Design the shaft of a servo motor. Positions are in mm from the mounting face, outward positive.

| From, to | Neighbour |
|---|---|
| 55, 8 | customer's coupling: 22 h6, M6 centre thread 20 deep |
| −2.5, −18.5 | bearing, bore 30; locates the shaft both ways |
| −28.5, −84.5 | rotor core, 50 long, bore 36 ±0.035, tang 4.9 wide and 1.6 high; an aluminium ring 3 thick at each end, bore 35.98 |
| −94, −118 | brake hub, bore 25, key 8 × 7 × 16; held both ways |
| −122, −136 | bearing, bore 20 |
| −140 | encoder: 1:10 taper, 9.25 at the end face, 9 long, M4 screw |

Core and rings go on hot from the rear. Loads: 490 N radial at +31.5, 98 N axial, 14.3 N m peak, 3,000 rpm. Coupling runout: 0.02 mm. Yearly need: 12,000.

Runout governs here, not strength. The weakest loaded section, a 21.4 mm relief beside the coupling seat, sees 490 N × 23.5 mm / 961 mm³ = 12 MPa in bending. Plain C45 bar is enough, turned, then ground on the coupling, bearing and brake hub seats.

Diameters fall from a 40 mm collar toward both ends, so every neighbour slides on from its own side. The collar stops the front ring. Core and rings share one plain seat of 36.07 h7, which the front ring passes from end to end while hot. The core gets 0.010 to 0.105 mm of interference. A way 5 mm wide and 1.9 mm deep takes the tang and runs out at the rear.

Bearing seats are 30.01 and 20.01 mm. Grinding reliefs, 2 mm wide and 0.3 mm deep, let rings sit square on their shoulders. Circlip grooves hold the front bearing and the brake hub.

The part in build123d (millimetres):

```python
"""Shaft."""

from math import radians, tan
from build123d import *

SQUARE = 130
FRONT_L = 17.5
FRAME_L = 112.2
LEAD_IN = 0.5
PITCH = {2: 0.4, 2.5: 0.45, 3: 0.5, 4: 0.7, 5: 0.8, 6: 1}
LAMINATION_T, LAMINATIONS = 0.5, 100
CORE_L = LAMINATION_T * LAMINATIONS
ROTOR_BORE = 36
ROTOR_PRESS = 0.07
TANG_W = 5
TANG_WAY_DEPTH = 1.9
BALANCE_T = 3
FRONT_BEARING = (30, 62, 16)
REAR_BEARING = (20, 47, 14)
REAR_HUB_H = 7.7
HUB_BORE = 25
HUB_L = 24
KEY_W = 8
KEY_H = 7
KEY_L = 16
KEY_DEPTH = 4
SHAFT_D, SHAFT_OUT, SHAFT_USABLE, SHAFT_THREAD, CENTRE_D = 21.99, 55, 47, 20, 9.6
SHOULDER_D, COLLAR_D, COLLAR_L, NECK_D, STUB_D = 37, 40, 4, 32, 18
SEAT_OVER, RELIEF_W, RELIEF_DEPTH = 0.01, 2, 0.3  # k5 bearing seats and grinding reliefs
FRONT_CLIP, HUB_CLIP = (28.6, 1.5), (23.9, 1.2)  # DIN 471 groove diameter and ring thickness
TAPER_D, TAPER, TAPER_L, CENTRE_THREAD = 9.25, 0.1, 9, 19  # 1:10 encoder taper
X_FRAME = -FRONT_L
X_REAR = X_FRAME - FRAME_L
X_FRONT_BEARING = -2.5
X_CORE = -31.5
X_HUB = -94
X_SHAFT_END = -140
X_SHOULDER = X_FRONT_BEARING - FRONT_BEARING[2]
X_CORE_END = X_CORE - CORE_L
X_REAR_BEARING = X_REAR + REAR_HUB_H - REAR_BEARING[2]
UP = (Align.CENTER, Align.CENTER, Align.MIN)
CUT = Mode.SUBTRACT


def lean(height, angle):
    return abs(height) * tan(radians(angle))


def turned(points, mode=Mode.ADD):
    """Revolves an outline of (diameter, z) about z."""
    with BuildSketch(Plane.XZ) as section:
        Polygon(*[(d / 2, z) for d, z in points], align=None)
    revolve(section.sketch, Axis.Z, mode=mode)


def cone(d0, z0, d1, z1, mode=Mode.ADD):
    """A cone or cylinder along z at each current location."""
    (low, d_low), (high, d_high) = sorted([(z0, d0), (z1, d1)])
    with Locations((0, 0, low)):
        if d0 == d1:
            Cylinder(d0 / 2, high - low, align=UP, mode=mode)
        else:
            Cone(d_low / 2, d_high / 2, high - low, align=UP, mode=mode)


def bore(d, z0, z1):
    cone(d, z0, d, z1, CUT)


def face_off(z0, z1, inner=0):
    """Takes off all between two heights, outside a diameter."""
    turned([(inner, z0), (2 * SQUARE, z0), (2 * SQUARE, z1), (inner, z1)], CUT)


def tap_drill_depth(size, depth):
    return depth + 1.6 * PITCH[size]


def tapped(size, z, depth, way=-1):
    """A blind tapped hole that runs from z along way, with its tap drill's hole beyond."""
    bore(size, z, z + way * depth)
    bore(size - PITCH[size], z, z + way * tap_drill_depth(size, depth))


X_COLLAR = X_CORE + BALANCE_T
X_SEAT_END = X_CORE_END - BALANCE_T - 1.5
X_KEY = X_HUB - HUB_L / 2 - 0.5
SHAFT_FRONT = [
    (SHAFT_D, SHAFT_OUT, SHAFT_OUT - SHAFT_USABLE),
    (FRONT_BEARING[0] + SEAT_OVER, SHAFT_OUT - SHAFT_USABLE, X_SHOULDER),
    (SHOULDER_D, X_SHOULDER, X_COLLAR + COLLAR_L),
    (COLLAR_D, X_COLLAR + COLLAR_L, X_COLLAR),
]
SHAFT_REAR = [
    (STUB_D, X_SHAFT_END, X_REAR_BEARING - 1),
    (REAR_BEARING[0] + SEAT_OVER, X_REAR_BEARING - 1, X_REAR_BEARING + REAR_BEARING[2]),
    (HUB_BORE - 0.02, X_REAR_BEARING + REAR_BEARING[2], X_HUB),
    (NECK_D, X_HUB, X_SEAT_END),
    (ROTOR_BORE + ROTOR_PRESS, X_SEAT_END, X_COLLAR),
]
FRONT_GROOVES = [
    *[(d - 2 * RELIEF_DEPTH, end + RELIEF_W, end) for d, _, end in SHAFT_FRONT[:2]],
    (FRONT_CLIP[0], X_FRONT_BEARING + FRONT_CLIP[1] + 0.1, X_FRONT_BEARING),
]
REAR_GROOVES = [
    *[(d - 2 * RELIEF_DEPTH, end - RELIEF_W, end) for d, _, end in SHAFT_REAR[1:3]],
    (HUB_CLIP[0], X_HUB - HUB_L - HUB_CLIP[1] - 0.1, X_HUB - HUB_L),
]


def shaft_outline(steps):
    """Outline (diameter, z) of steps that rise toward the collar, each with its lead-in."""
    way = 1 if steps[0][2] > steps[0][1] else -1
    return [p for d, start, end in steps for p in ((d - 2 * LEAD_IN, start), (d, start + way * LEAD_IN), (d, end))]


with BuildPart() as part:
    turned([(0, SHAFT_OUT), *shaft_outline(SHAFT_FRONT), *reversed(shaft_outline(SHAFT_REAR)), (0, X_SHAFT_END)])
    for d, start, end in FRONT_GROOVES + REAR_GROOVES:
        face_off(start, end, d)
    tapped(6, SHAFT_OUT, SHAFT_THREAD)
    cone(CENTRE_D, SHAFT_OUT, 5, SHAFT_OUT - lean((CENTRE_D - 5) / 2, 60), CUT)
    cone(TAPER_D, X_SHAFT_END, TAPER_D - TAPER * (TAPER_L + 1), X_SHAFT_END + TAPER_L + 1, CUT)
    tapped(4, X_SHAFT_END, CENTRE_THREAD, 1)
    with BuildSketch(Plane((0, HUB_BORE / 2 - KEY_DEPTH, X_KEY), (0, 0, 1), (0, 1, 0))):  # brake keyway
        SlotOverall(KEY_L, KEY_W)
    extrude(amount=KEY_H, mode=CUT)
    with BuildSketch(Plane((0, ROTOR_BORE / 2 - TANG_WAY_DEPTH, (X_CORE + X_SEAT_END) / 2), (0, 0, 1), (0, 1, 0))):  # way for the tangs
        SlotCenterToCenter(X_CORE - X_SEAT_END, TANG_W)
    extrude(amount=KEY_H, mode=CUT)

result = part.part
```
